Please design the rail that ties the two side frames of a floor-standing dispensing machine together. The side frames are welded mostly from 60 mm square steel tube, and their inner faces stand 916 mm apart. Two of the rails join the frames near the floor and hold up a light sheet floor. The other two carry the moving table's bed: a pad 44 mm wide and 270 mm long is welded on the middle of the top face, along the rail.

The worst case is on one of those upper rails, with 700 N down and 1,100 N sideways at the middle as the table stops. The bed should not move more than about 0.3 mm. Dry workshop, some resin drips. One design for all four positions, 480 a year.

The rail is a beam 916 mm long with more load sideways than down, so a square section suits it. I use 60 x 60 x 4 S235 box tube, the size of the side frames, so that the faces line up for welding.

Its second moment is (60^4 - 52^4) / 12 = 471,000 mm4, or 436,000 after the corner radii. With the ends taken as free to tilt, 1,100 N bends it by 0.19 mm sideways and 700 N by 0.12 mm down. Welded ends make both smaller. A 40 mm tube with the same wall would move almost four times as far, beyond the limit on the same assumption. Stress is under 30 MPa, so stiffness decides.

The top keeps a flat of 44 mm between its corner radii, which is what the pad needs. Each rail is one length sawn square at both ends, with no holes, so all four positions take the same piece. It is painted with the welded frame.

The part in FreeCAD (millimetres):

```python
"""Cross rail."""

import FreeCAD as App
import Part
from FreeCAD import Vector

SHEET = 2
HALF = 520
INNER = HALF - SHEET
TUBE = 60
TUBE_WALL = 4


def both(half):
    return (-half, half)


def rounded(size, radius, span):
    """A bar along Y, centred on the axis, with its long edges rounded."""
    length = span[1] - span[0]
    corner = Vector(-size[0] / 2, span[0], -size[1] / 2)
    bar = Part.makeBox(size[0], length, size[1], corner)
    long_edges = [e for e in bar.Edges if e.BoundBox.YLength > length / 2]
    return bar.makeFillet(radius, long_edges)


def box_tube(size, wall, span):
    outside = rounded(size, 2 * wall, span)
    inside = rounded((size[0] - 2 * wall, size[1] - 2 * wall), wall, span)
    return outside.cut(inside)


rail = box_tube((TUBE, TUBE), TUBE_WALL, both(INNER - TUBE))

result = rail
Part.show(result)
```
